The pinion of a rack drive has to be pushed into mesh, to a few hundredths of a millimetre, and held there while its seat plate is locked. Please design the abutment for the adjusting screw.

The seat plate is 15 mm thick and slides flat against the underside of a carriage plate, up to 2 mm either way. The carriage plate has two M8 threads, 44 mm apart, on a line parallel to the seat's edge and 15.5 mm from it. The adjusting screw is an M8, 40 mm long with a lock nut, and it must press squarely on that edge, midway between the threads.

At peak drive force the teeth push the pinion back with 5,800 × tan 20° = 2.1 kN, and the screw may have to take all of it. The reducer's body hangs below the seat, 22 mm from the thread line. The place is dusty and a little oily. 25 a year.

A 2.1 kN push and a fine adjustment want a solid block with a long thread. I saw 70 mm off a 19 × 22.2 mm S235 flat bar, then drill and tap it in a jig. The bar's own faces are good enough, so nothing is milled.

The M8 adjusting thread runs through the full 19 mm, more than two diameters. It lies 10 mm below the top face, so the screw's end bears between 6 and 14 mm down, wholly on the 15 mm edge of the seat.

Two 9 mm holes, 44 mm apart, take M8 screws up into the carriage plate. They pass 13.5 mm clear of the cross thread. The push tips the block by 2.1 kN × 10 mm = 21 N m; over the 9.5 mm from its edge to the screws that adds 1.1 kN to each.

The block stands 6 mm off the seat, so the seat can slide back its 2 mm without touching.

The model, in build123d:

```python
"""Mesh block."""

from build123d import *

CLEAR = {5: 5.5, 6: 6.6, 8: 9, 10: 11, 12: 13.5}
MESH_BLOCK_L = 70
MESH_BLOCK_W = 19.05
MESH_BLOCK_H = 22.225
MESH_BLOCK_HOLES = 44
MESH_SCREW_DOWN = 10
DOWN = (Align.CENTER, Align.CENTER, Align.MAX)
FACING = {"+X": Rot(0, 90, 0), "-X": Rot(0, -90, 0), "+Y": Rot(-90, 0, 0), "-Y": Rot(90, 0, 0), "+Z": Rot(0, 0, 0), "-Z": Rot(180, 0, 0)}


def on(way, *point):
    """A place on a face, with its Z along the face's normal."""
    return Pos(*point) * FACING[way]


with BuildPart() as part:
    Box(MESH_BLOCK_L, MESH_BLOCK_W, MESH_BLOCK_H, align=DOWN)
    with GridLocations(MESH_BLOCK_HOLES, 0, 2, 1):
        Hole(CLEAR[8] / 2)
    with Locations(on("-Y", 0, 0, -MESH_SCREW_DOWN)):
        Hole(8 / 2)

result = part.part
```
